The casing is gathered on this tube, and meat flows through it from a hand-cranked stuffer.

Interfaces, from the end face of the machine's outlet:
- the outlet's mouth is 31.75 mm in bore, with a flat face out to 39 mm;
- a hand-tightened ring nut holds the tube on. Its thread leaves 40.6 mm free, its front wall is 3.5 mm thick, and the hole in that wall is 28 mm.

Needs:
- casings of 32 mm and wider slide on easily, with at least 120 mm of length in front of the nut;
- a clear way of 18 mm or more;
- no leak at 1 bar, no damage at 3 bar;
- removed and washed after each use, safe with food.

Yearly number: 20,000.

Casing tears on edges and drags on rough walls, so the tube is one smooth moulding in polypropylene with no seam along it.

A flange 38 mm across and 3 mm thick passes the nut's thread and covers the outlet's mouth by about 3 mm all round. The nut presses it on the flat face, which is meant to seal without a gasket; that needs a test.

Outside, the tube tapers from 27.4 mm at the flange, just under the nut's 28 mm hole, to 24.8 mm at the tip. The taper helps the casing on and lets the long core out of the mould. The wall is 1.8 mm throughout, so the bore narrows from 23.8 to 21.2 mm. At 3 bar the wall sees about 2 MPa.

The total length is 147 mm, which leaves 140 mm in front of the nut. The inlet is rounded by 1.8 mm for the meat, and the tip by 1 mm for the casing.

CAD program (OpenSCAD, mm):

```openscad
// Stuffing tube.

$fn = 96;

TUBE_L = 147;
TUBE_ROOT_D = 27.4;
TUBE_TIP_D = 24.8;
TUBE_WALL = 1.8;
TUBE_FLANGE_D = 38;
TUBE_FLANGE_T = 3;
EDGE = 0.5;
DRAFT = 1;

function unit(v) = v / norm(v);

// The arc of the given radius that rounds corner p between its neighbours a and b.
function fillet(a, p, b, radius) =
    let (
        u = unit(a - p),
        v = unit(b - p),
        half = acos(u * v) / 2,
        centre = p + unit(u + v) * radius / sin(half),
        start = p + u * radius / tan(half) - centre,
        from = atan2(start.y, start.x),
        sweep = sign(cross(v, u)) * (180 - 2 * half),
        steps = ceil($fn * abs(sweep) / 360)
    )
    [for (i = [0 : steps])
        let (angle = from + sweep * i / steps)
        centre + radius * [cos(angle), sin(angle)]];

// A body of revolution about z, from its [radius, z] corners; a third value rounds that corner.
module turned(profile) {
    n = len(profile);
    corners = [for (corner = profile) [corner[0], corner[1]]];
    rotate_extrude()
        polygon([for (i = [0 : n - 1])
            each len(profile[i]) > 2
                ? fillet(corners[(i + n - 1) % n], corners[i], corners[(i + 1) % n], profile[i][2])
                : [corners[i]]]);
}

root = TUBE_ROOT_D / 2;
tip = TUBE_TIP_D / 2;
flange = TUBE_FLANGE_D / 2;

turned([
    [root - TUBE_WALL, 0, TUBE_WALL],
    [flange, 0],
    [flange - TUBE_FLANGE_T * tan(DRAFT), TUBE_FLANGE_T],
    [root, TUBE_FLANGE_T, EDGE],
    [tip, TUBE_L, 2 * EDGE],
    [tip - TUBE_WALL, TUBE_L]
]);
```
